This plate closes the top of a spraying drone's hub. 120 a year, as light as the loads allow. Datum: hub centre; six arms every 60° from +x.

- On each arm: M4 clamp bolts at (98, ±22.5) and (146, ±22.5) mm, and 4.96 mm dowels at (98, 0) and (146, 0). Each dowel pushes 1.05 kN along the arm.
- Midway between arms: an M4 post at radius 70, and a 2.5 mm wall with its inner face at 139 and two 16 mm tabs, 52 apart.
- The canopy's inner face stands 158.3 mm out at the arms, 154.3 between them, 164.3 at 240° and 300°, 166.3 at 270°. A 4.9 mm foam seal round the plate must be squeezed by a third.
- Hands must reach an 84 mm square board at the centre and a plug at radius 65 on each arm. A removable 160 mm deck covers that opening.
- A driver must reach M3 screws at (±9, 130).
- A 46 x 30 mm receiver at (0, 110) and a 34 x 47 mm regulator at (0, -108) are taped on top.

The arms load this plate in its own plane, so flat sheet does the job. I take 2.5 mm 7075-T6: a dowel bears on it with 1,050 / (4.96 x 2.5) = 85 MPa, far below yield. Laser cutting suits one flat outline with many openings.

The dowel holes are 5.1 mm, close enough to locate the arms; the bolt holes are 4.5 mm. Tab slots are 2.8 mm wide. The edge stands 155, 151, 161 and 163 mm out, which leaves the seal about 3.3 mm.

A 92 mm square opening bares the board. Six 36 mm wide bays run from it to radius 75 over the plugs, still inside the deck's 80 mm radius. The posts' holes keep at least 12 mm of metal to every opening. Four 40 mm windows between the arms save about 43 g. Two 7 mm holes let a driver through to the M3 screws.

The model, in build123d:

```python
"""Upper plate; z = 0 is its underside, 25 mm above the hub's centre. Its opening gives on the power board and its fuses; two holes let a driver at the M3 screws below."""

from math import cos, radians, sin
from build123d import *

ARMS = range(6)  # counted from +X, against the clock; the nose points to -Y
ARM_STEP = 60
CLEAR = {3: 3.4, 4: 4.5, 5: 5.5, 6: 6.6}  # clearance holes
PLATE_T = 2.5
PLATE_REACH = (155, 151, 161, 163)  # to the edge: at an arm, between two arms, at a nose arm, at the nose
CLAMP_XS = (98, 146)
CLAMP_BOLTS = 45
DOWEL_D = 5
PEG_PLAY = 0.1
WALL_R = 139
TAB_W = 16
TAB_PITCH = 52
TAB_PLAY = 0.3
LUG_SIDES = (30, 150, 210, 330)
STANDOFF_R = 70
WINDOW_R, WINDOW_L, WINDOW_W = 62, 26, 36
OUTER_WINDOW_R, OUTER_WINDOW_W, DRIVER_WAY = 108, 40, 7
HATCH_W = 92
MANIFOLD_Y = 130
MANIFOLD_SCREWS = 18
CUT = Mode.SUBTRACT


def barrel(d, start, end, spots=((0, 0),), plane=Plane.XY, mode=Mode.ADD):
    """Round bosses from start to end along the plane's normal."""
    with BuildSketch(plane.offset(start)) as sketch:
        with Locations(*spots):
            Circle(d / 2)
    extrude(sketch.sketch, amount=end - start, mode=mode)


def hole(d, start, end, spots=((0, 0),), plane=Plane.XY):
    barrel(d, start, end, spots, plane, CUT)


def polar(r, angle):
    return r * cos(radians(angle)), r * sin(radians(angle))


def pair(pitch, y=0):
    return [(-pitch / 2, y), (pitch / 2, y)]


def hub_reaches(reach):
    """Direction and distance of the hub's twelve sides."""
    return [(a, reach[(a % ARM_STEP > 0) + 2 * (240 <= a <= 300)]) for a in range(0, 360, ARM_STEP // 2)]


def hub_outline(reach, corner):
    sides = hub_reaches(reach)
    corners = []
    for (a, p), (b, q) in zip(sides, sides[1:] + sides[:1]):
        along = (q - p * cos(radians(b - a))) / sin(radians(b - a))
        corners.append(Vector(polar(p, a)) + Vector(polar(along, a + 90)))
    with BuildSketch(mode=Mode.PRIVATE) as outline:
        Polygon(*corners, align=None)
        fillet(outline.vertices(), corner)
    return outline.sketch


def spots_of(places):
    return [(p.position.X, p.position.Y) for p in places]


SPOKES = [Rot(0, 0, ARM_STEP * k) for k in ARMS]
SIDES = [spoke * Rot(0, 0, ARM_STEP / 2) for spoke in SPOKES]
CLAMP_SPOTS = spots_of(spoke * Pos(x, s * CLAMP_BOLTS / 2) for spoke in SPOKES for x in CLAMP_XS for s in (-1, 1))
DOWEL_SPOTS = spots_of(spoke * Pos(x, 0) for spoke in SPOKES for x in CLAMP_XS)
STANDOFF_SPOTS = spots_of(side * Pos(STANDOFF_R, 0) for side in SIDES)
MANIFOLD_SPOTS = pair(MANIFOLD_SCREWS, MANIFOLD_Y)


def hub_plate():
    """What this plate shares with the hub's lower one: outline, tab slots, and the holes of clamps, dowels and standoffs."""
    with BuildSketch() as plate:
        add(hub_outline(PLATE_REACH, 8))
        with Locations(*SIDES), Locations(*[(WALL_R + PLATE_T / 2, y) for y, _ in pair(TAB_PITCH)]):
            SlotCenterToCenter(TAB_W, PLATE_T + TAB_PLAY, rotation=90, mode=CUT)
        with Locations(*CLAMP_SPOTS, *STANDOFF_SPOTS):
            Circle(CLEAR[4] / 2, mode=CUT)
        with Locations(*DOWEL_SPOTS):
            Circle((DOWEL_D + PEG_PLAY) / 2, mode=CUT)
    return plate.sketch


with BuildPart() as plate:
    extrude(hub_plate(), amount=PLATE_T)
    with BuildSketch():
        RectangleRounded(HATCH_W, HATCH_W, 6)
        for k in ARMS[:3]:
            RectangleRounded(2 * WINDOW_R + WINDOW_L, WINDOW_W, 6, rotation=ARM_STEP * k)
        with Locations(*[Rot(0, 0, a) * Pos(OUTER_WINDOW_R, 0) for a in LUG_SIDES]):
            RectangleRounded(OUTER_WINDOW_W, OUTER_WINDOW_W, 8)
    extrude(amount=PLATE_T, mode=CUT)
    hole(DRIVER_WAY, 0, PLATE_T, MANIFOLD_SPOTS)

result = plate.part
```
